Between the barrel and the coupling housing of an electric cylinder, this part holds the ball screw's bearings against 513 N either way, and a rubber stop ring (36.9 x 30.8 x 6 mm, half its thickness free) against 5 kN. Measured rearward from the barrel's end face, the 22 mm bearing pair lies at 7 to 21 mm, with a 12 x 18 x 3 mm seal before it and a retainer behind it (21.9 mm nose, four M3 screws on a 29 mm circle); the barrel has a 41 mm seat 3.5 mm deep and M5 threads on a 42 mm square for screws with 7.5 x 16 mm heads, the housing a 36 mm bore and M4 screws at 40 x 18 mm, and both have 3.3 mm clocking holes 8.5 mm beside and 22 mm below the axis. A 5 x 6 mm oiler on top greases the bearings, a 12 x 6 mm breather at the side vents the barrel, and 800 are built yearly.

The bearings set the screw's line, so their seat and both spigots must share one axis. I turn the block from 6061-T6 square bar, 52 mm across, and leave 22 mm between the spigots.

The 22 mm seat is open to the rear and ends at a shoulder bored out to 18 mm, which touches only the outer ring. In front of it is the 18 mm seal pocket. The oiler's 2 mm passage enters between seal and bearing.

Spigots of 40.95 and 35.95 mm, each 3 mm long, centre barrel and housing. The front one is recessed 3 mm for the stop ring.

The breather sits in the side. Its passage turns forward and opens 13.6 mm from the axis, inside the ring's hole, so the rubber at rest does not cover it. Screw heads sink into 8 mm counterbores 17.5 mm deep, over a 4.5 mm floor.

CAD program (build123d, mm):

```python
"""Bearing block."""

import math
from build123d import *

SIDE = 52
CORNER_R = 3
BOLT_PITCH = 42
BLOCK_T = 22
LEAD_IN = 0.5
EDGE = 0.3
PILOT_PLAY, PRESS = 0.05, 0.02
REAM_STOCK, REAM_ROOM = 0.2, 0.5
MILL_POINT, JIG_POINT = 140, 118  # angles of the drills
SPIGOT_L = 3
SEAT_D = 41
DOWEL_D = 3
DOWEL_SUNK = 5
DOWEL_AT = (8.5, -22)
TAP_DRILL = {2.5: 2.05, 3: 2.5, 4: 3.3, 5: 4.2}
CLEARANCE = {2.5: 2.9, 3: 3.4, 4: 4.5, 5: 5.5}
BODY_THREAD = 5
BODY_BORE_D, BODY_BORE_L = 8, 17.5
OILER_D, OILER_L, OILER_BACK = 5, 6, 5.5  # DIN 3410 F ball oiler, set back from the barrel
OIL_WAY_D = 2
BUFFER_D = 37
BUFFER_SUNK = 3
BEARING_D = 22
SHOULDER_D, SHOULDER_L, LAND_D = 18, 1.5, 16  # the shoulders bear on the outer rings only; the seals stop on the lands
SPACER_L = 7
SEAL_D, SEAL_W = 18, 3  # shaft seals 12 x 18 x 3 on both sides of the pair; the front one lets spent grease out into the barrel
REGISTER_D = 36
BREATHER_D = 12
BREATHER_L = 6
VENT_D, VENT_CROSS_D, VENT_R, VENT_Z, VENT_DEPTH = 3, 4, 13.6, 8, 12.5
RETAINER_PCD = 29
RETAINER_THREAD = 3
RETAINER_TAP_L = 7.5
RETAINER_DRILL_L = 9.5
TIE_PITCH = (40, 18)  # the housing's four long screws
TIE_THREAD = 4
TIE_TAP_L = 9
TIE_DRILL_L = 11.5
BLOCK_END = BLOCK_T + SPIGOT_L
RECESS_Z = BUFFER_SUNK - SPIGOT_L
SEAL_END = RECESS_Z + SEAL_W
OIL_WAY_Z = (SEAL_END + SPACER_L) / 2
BLOCK_REAR_BORE = [(BEARING_D + 2 * LEAD_IN, BLOCK_END), (BEARING_D, BLOCK_END - LEAD_IN), (BEARING_D, SPACER_L),
                   (SHOULDER_D, SPACER_L), (SHOULDER_D, SPACER_L - SHOULDER_L), (LAND_D, SPACER_L - SHOULDER_L), (LAND_D, SEAL_END)]
BLOCK_FRONT_BORE = [(BUFFER_D + 2 * EDGE, -SPIGOT_L), (BUFFER_D, EDGE - SPIGOT_L), (BUFFER_D, RECESS_Z), (SEAL_D + 2 * EDGE, RECESS_Z),
                    (SEAL_D, RECESS_Z + 0.8), (SEAL_D, SEAL_END), (LAND_D, SEAL_END)]


def grid(width, height):
    """The four corners of a centred rectangle."""
    return [(sx * width / 2, sy * height / 2) for sx, sy in ((1, 1), (-1, 1), (-1, -1), (1, -1))]


def ring_of(pcd, count, start=0):
    """Evenly spaced places on a pitch circle."""
    angles = [math.radians(start + 360 * k / count) for k in range(count)]
    return [(pcd / 2 * math.cos(a), pcd / 2 * math.sin(a)) for a in angles]


BOLTS = grid(BOLT_PITCH, BOLT_PITCH)
TIES = grid(*TIE_PITCH)
RETAINER_HOLES = ring_of(RETAINER_PCD, 4, 45)


def turned(outline, bore=0):
    """Half section between an outline and a plain bore, to revolve about z; with bore None the outline closes on itself."""
    closing = [] if bore is None else [(bore, outline[-1][1]), (bore, outline[0][1])]
    with BuildSketch(Plane.XZ) as section:
        with BuildLine():
            Polyline(*[(d / 2, z) for d, z in [*outline, *closing]], close=True)
        make_face()
    return section.sketch


def spigot(d, root, way):
    """Outline of a centring spigot, from its tip to its root."""
    tip = root + way * SPIGOT_L
    return [(d - PILOT_PLAY - 2 * LEAD_IN, tip), (d - PILOT_PLAY, tip - way * LEAD_IN), (d - PILOT_PLAY, root)]


def drilled(d, depth, thread=0, thread_depth=0, angle=MILL_POINT):
    """A drilled hole with its point, going down from z = 0, and its thread at the major diameter."""
    mouth = [(thread, 0), (thread, -thread_depth), (d, -thread_depth)] if thread else [(d, 0)]
    with BuildPart() as hole:
        revolve(turned([(0, 0), *mouth, (d, -depth), (0, -depth - d / 2 / math.tan(math.radians(angle / 2)))], None), Axis.Z)
    return hole.part


def tapped(thread, thread_depth, depth):
    return drilled(TAP_DRILL[thread], depth, thread, thread_depth)


def reamed(d, depth):
    """A blind hole that grips a pin or plug of that diameter."""
    return drilled(d - REAM_STOCK, depth + REAM_ROOM, d - PRESS, depth, JIG_POINT)


def rear(z, places):
    """Places on a face that looks to the motor."""
    return [Location((x, y, z)) for x, y in places]


def front(z, places):
    """Places on a face that looks to the rod."""
    return [Location((x, y, z), (180, 0, 0)) for x, y in places]


def radial(angle, r, z, across=0):
    """A place on a face that looks outward: angle 90 is the top, 0 the far side."""
    return Rot(0, 0, angle - 90) * Location((across, r, z), (-90, 0, 0))


with BuildPart() as block:
    with BuildSketch():
        RectangleRounded(SIDE, SIDE, CORNER_R)
    extrude(amount=BLOCK_T)
    revolve(turned(spigot(SEAT_D, 0, -1)), Axis.Z)
    revolve(turned(spigot(REGISTER_D, BLOCK_T, 1)), Axis.Z)
    revolve(turned(BLOCK_FRONT_BORE), Axis.Z, mode=Mode.SUBTRACT)
    revolve(turned(BLOCK_REAR_BORE), Axis.Z, mode=Mode.SUBTRACT)
    with Locations(*rear(BLOCK_T, BOLTS)):
        CounterBoreHole(CLEARANCE[BODY_THREAD] / 2, BODY_BORE_D / 2, BODY_BORE_L)
    with Locations(*rear(BLOCK_T, TIES)):
        add(tapped(TIE_THREAD, TIE_TAP_L, TIE_DRILL_L), mode=Mode.SUBTRACT)
    with Locations(*rear(BLOCK_END, RETAINER_HOLES)):
        add(tapped(RETAINER_THREAD, RETAINER_TAP_L, RETAINER_DRILL_L), mode=Mode.SUBTRACT)
    with Locations(*front(0, [DOWEL_AT]), *rear(BLOCK_T, [DOWEL_AT])):
        add(reamed(DOWEL_D, DOWEL_SUNK), mode=Mode.SUBTRACT)
    with Locations(radial(90, SIDE / 2, OILER_BACK)):
        add(reamed(OILER_D, OILER_L), mode=Mode.SUBTRACT)
    with Locations(radial(90, SIDE / 2, OIL_WAY_Z)):
        Hole(OIL_WAY_D / 2, SIDE / 2)
    with Locations(radial(0, SIDE / 2, VENT_Z)):  # breather and its passage into the barrel
        add(reamed(BREATHER_D, BREATHER_L), mode=Mode.SUBTRACT)
        add(drilled(VENT_CROSS_D, VENT_DEPTH, angle=JIG_POINT), mode=Mode.SUBTRACT)
    with Locations(*front(RECESS_Z, [(VENT_R, 0)])):
        add(drilled(VENT_D, VENT_Z - RECESS_Z, angle=JIG_POINT), mode=Mode.SUBTRACT)

result = block.part
```
